At the back of a small toy locomotive, a plate closes the body below the cab opening, whose sill is 45.5 mm above the ground. It also holds the towing hook, a 2 mm wire on the centre line at height 17.1 mm, which a child may tug rearward with 30 N. The tender's front can press the wire down with about 1 N, 17 mm behind the plate, before the locomotive tips.

Measured from the centre line and the ground, the body sides have inner faces at 21 mm and are 3 mm thick, with openings 5.92 mm high and 2.92 mm wide at heights 24.5 and 36.5. The floor's rear tab, 12 mm wide and 3 mm thick, arrives 9 mm to the right at heights 21.5 to 24.5. The motor's mounting plate brings a tab 3 mm wide and 6 mm high, 10.5 mm to the left at height 24.5. A separate 3 mm block ahead of the plate shares the hook's load. The locomotive is used on dry floors, and 2,000 are built a year.

This plate ties five neighbours together, and all of them cross it at right angles. A single laser-cut sheet of 3 mm plywood does that without fasteners. Two tabs on each side run through the full 3 mm of the body sides. Slots for the floor and the motor's plate are 0.08 mm tight.

The hook's hole is drilled to 1.9 mm, so that the wood grips the 2 mm wire. The plate's straight lower edge is at 15.5 mm, which would leave only 0.65 mm of wood under that hole. A round lobe of 6 mm radius about the wire brings this to 5 mm and still stays 11 mm off the ground.

The top edge is level with the cab's sill. How hard the wood grips the wire depends on the batch of sheet, so both loads have to be tested together with the block.

CAD program (CadQuery, mm):

```python
"""Rear plate. Closes the cab, carries the rear ends of the floor and the motor plate, and grips the hook's shank.

Drawn lying flat: x runs to the locomotive's left from its centre line, y is the height above the ground, and z runs forward."""

import cadquery as cq

T = 3  # sheet; the slots are cut to each batch's measured thickness
GRIP = 0.08  # a slot is this much under its tab
LEAD_IN = 0.4  # chamfer on tabs
TAB = 12
SHORT_TAB = 6
INSIDE = 21  # from the middle to a side's inner face, on every vehicle
OUTSIDE = INSIDE + T
PRESS_BORE = 1.9  # plywood that grips a plain rod; drilled, as it is too fine for the laser in this sheet
SKIRT_Z = 15.5
SILL_Z = 45.5
DECK_Z = 21.5  # underside of the floor
DECK_TENON_Y = -9  # the floor's rear end sits in the rear plate
END_TABS_Z = (24.5, 36.5)
MOTOR_Y = 9  # the motor's front face, where its mounting plate begins
PLATE_Y = MOTOR_Y + T / 2  # the motor plate's middle plane
HOOK_BOSS = 6  # radius of the lobe, from the wire's centre
LOCO_HOOK_Z = 17.1


def tenon(width, height):
    """A tab, its corners chamfered to lead it in."""
    return cq.Workplane("XY").rect(width, height).extrude(T).edges("|Z").chamfer(LEAD_IN)


rear = (
    cq.Workplane("XY")
    .moveTo(0, (SKIRT_Z + SILL_Z) / 2)
    .rect(2 * INSIDE, SILL_Z - SKIRT_Z)
    .extrude(T)
)
for z in END_TABS_Z:
    rear = rear.union(tenon(2 * OUTSIDE, SHORT_TAB).translate((0, z, 0)))

rear = (
    rear.union(cq.Workplane("XY").moveTo(0, LOCO_HOOK_Z).circle(HOOK_BOSS).extrude(T))
    .moveTo(0, LOCO_HOOK_Z)
    .circle(PRESS_BORE / 2)
    .cutBlind(T)
    .moveTo(DECK_TENON_Y, DECK_Z + T / 2)
    .rect(TAB - GRIP, T - GRIP)
    .cutBlind(T)
    .moveTo(PLATE_Y, END_TABS_Z[0])
    .rect(T - GRIP, SHORT_TAB - GRIP)
    .cutBlind(T)
)

result = rear
```
